This nut closes the top of a hydraulic jack: it holds down the reservoir shell, guides the ram and keeps the oil in. Heights are from the cylinder's top face, on which the nut seats.

- Cylinder: M65 × 2 outside, full thread from 2.6 to 17 mm below its face. Two slots in its end, 2.5 mm deep, bring oil from above the piston, which must drain to the reservoir outside the cylinder.
- Shell: 72.4 mm mouth, flat out to 77.6 mm, with its face at −0.3 mm.
- Ram: 50 mm, chromed, sliding 142 mm. When down, its rim is at +19.5 mm and must stay clear of the nut.
- Seals: O-rings 72 × 2.5 mm for the shell and 49 × 3 mm for the ram, at reservoir pressure only.
- Tightening torque: 400 N m.
- The ram may lean on it under side load.
- 50,000 a year.

A wrench, a thread and a sliding ram all meet here, so the nut is forged in C45 with its hexagon and finished by turning. Skirt, thread and guide bore are cut in one chucking, which keeps the ram in line with the cylinder.

The hexagon is 66 mm across flats, with 5° of forging draft. The nut stands 14.6 mm high and leaves 4.9 mm of ram showing.

The nut seats metal to metal on the cylinder, so torque does not set the seal's squeeze. A 1.7 mm recess and the 0.3 mm gap to the shell leave 2 mm for the 2.5 mm cord, a 20% squeeze.

The guide bore is 50.12 mm. Its 55 mm groove leaves 2.5 mm for the ram's 3 mm cord. A 2.5 mm hole through the skirt, 3.2 mm below the seat, drains the slots to the reservoir.

The model, in FreeCAD:

```python
"""Top nut."""

from math import cos, radians, tan
import FreeCAD as App
import Part
from FreeCAD import Vector

RAM_D = 50
CYL_THREAD = 65
RELIEF = 4.15
NECK_D = 72.4
RECESS_W = 3.175
RECESS_H = 1.7
FLANGE_D = 81.5
FLANGE_T = 4.6
HEX_AF = 66
HEX_R = 9
NUT_H = 14.6
FORGE_DRAFT = 5
NUT_PILOT = NECK_D - 0.4
SKIRT_D = 71
SKIRT_L = 16.6
NUT_RELIEF = 5
DRAIN_D = 2.5
DRAIN_Z = -3.2
WIPER_Z = 4.6

ORIGIN = Vector(0, 0, 0)
X = Vector(1, 0, 0)
Z = Vector(0, 0, 1)


def revolved(profile):
    """A round piece from its (diameter, z) corners."""
    points = [Vector(d / 2, 0, z) for d, z in profile]
    return Part.Face(Part.makePolygon(points + points[:1])).revolve(ORIGIN, Z, 360)


def ring(inner, outer, height):
    return Part.makeCylinder(outer / 2, height).cut(Part.makeCylinder(inner / 2, height))


GUIDE_D, WIPER_D = RAM_D + 0.12, RAM_D + 5
SKIRT = [(SKIRT_D - 1, -SKIRT_L), (SKIRT_D, 0.5 - SKIRT_L), (SKIRT_D, -NUT_RELIEF - 1), (NUT_PILOT, -NUT_RELIEF), (NUT_PILOT, 0)]
NUT_BORE = [(CYL_THREAD + 1, -SKIRT_L), (CYL_THREAD, 0.5 - SKIRT_L), (CYL_THREAD, -NUT_RELIEF), (CYL_THREAD + 1, -NUT_RELIEF), (CYL_THREAD + 1, 0),
            (GUIDE_D + 1, 0), (GUIDE_D, 1), (GUIDE_D, WIPER_Z - RELIEF / 2), (WIPER_D, WIPER_Z - RELIEF / 2), (WIPER_D, WIPER_Z + RELIEF / 2), (GUIDE_D, WIPER_Z + RELIEF / 2), (GUIDE_D, NUT_H - 0.6), (GUIDE_D + 1.2, NUT_H)]


def drafted_hexagon():
    """The hexagon with rounded corners, two of them on the X axis."""
    height = NUT_H - FLANGE_T
    lean = height * tan(radians(FORGE_DRAFT))
    # the corner radii are centred this far out, which is also the length of a flat
    side = (HEX_AF / 2 - HEX_R) / cos(radians(30))

    # a slab spans two opposite flats
    half = HEX_AF / 2
    points = [
        Vector(-side / 2, -half, FLANGE_T),
        Vector(-side / 2, half, FLANGE_T),
        Vector(-side / 2, half - lean, NUT_H),
        Vector(-side / 2, lean - half, NUT_H),
    ]
    slab = Part.Face(Part.makePolygon(points + points[:1])).extrude(X * side)

    centre = Vector(side, 0, FLANGE_T)
    corner = Part.makeCone(HEX_R, HEX_R - lean, height, centre, Z, 60).rotated(centre, Z, -30)

    pieces = [slab.rotated(ORIGIN, Z, 60 * i) for i in range(3)]
    pieces += [corner.rotated(ORIGIN, Z, 60 * i) for i in range(6)]
    return pieces[0].multiFuse(pieces[1:]).removeSplitter()


def nut_head():
    """The forged flange and hexagon."""
    top_r = FLANGE_D / 2 - FLANGE_T * tan(radians(FORGE_DRAFT))
    flange = Part.makeCone(FLANGE_D / 2, top_r, FLANGE_T)
    rim = [e for e in flange.Edges if e.BoundBox.ZMin > FLANGE_T - 0.5]
    flange = flange.makeFillet(1.5, rim)
    head = flange.fuse(drafted_hexagon()).removeSplitter()
    # the foot of the hexagon, inside the flange's rounded rim
    reach = HEX_AF / 2 + 4.5
    foot = App.BoundBox(-reach, -reach, FLANGE_T - 0.5, reach, reach, FLANGE_T + 0.5)
    head = head.makeFillet(1.2, [e for e in head.Edges if foot.isInside(e.BoundBox)])
    corners = revolved([(HEX_AF - 3, NUT_H), (FLANGE_D, NUT_H), (FLANGE_D, NUT_H - (FLANGE_D - HEX_AF + 3) / 2 * tan(radians(30)))])
    return head.cut(corners)


# drains the room over the piston
drain = Part.makeCylinder(DRAIN_D / 2, FLANGE_D, Vector(0, 0, DRAIN_Z), X)

result = nut_head().fuse(revolved([(0, 0), (0, -SKIRT_L), *SKIRT]))
result = result.cut(ring(NUT_PILOT, NUT_PILOT + 2 * RECESS_W, RECESS_H))  # for the shell's O-ring
result = result.cut(revolved([(0, -SKIRT_L), *NUT_BORE, (0, NUT_H)]))
result = result.cut(drain).removeSplitter()
Part.show(result)
```
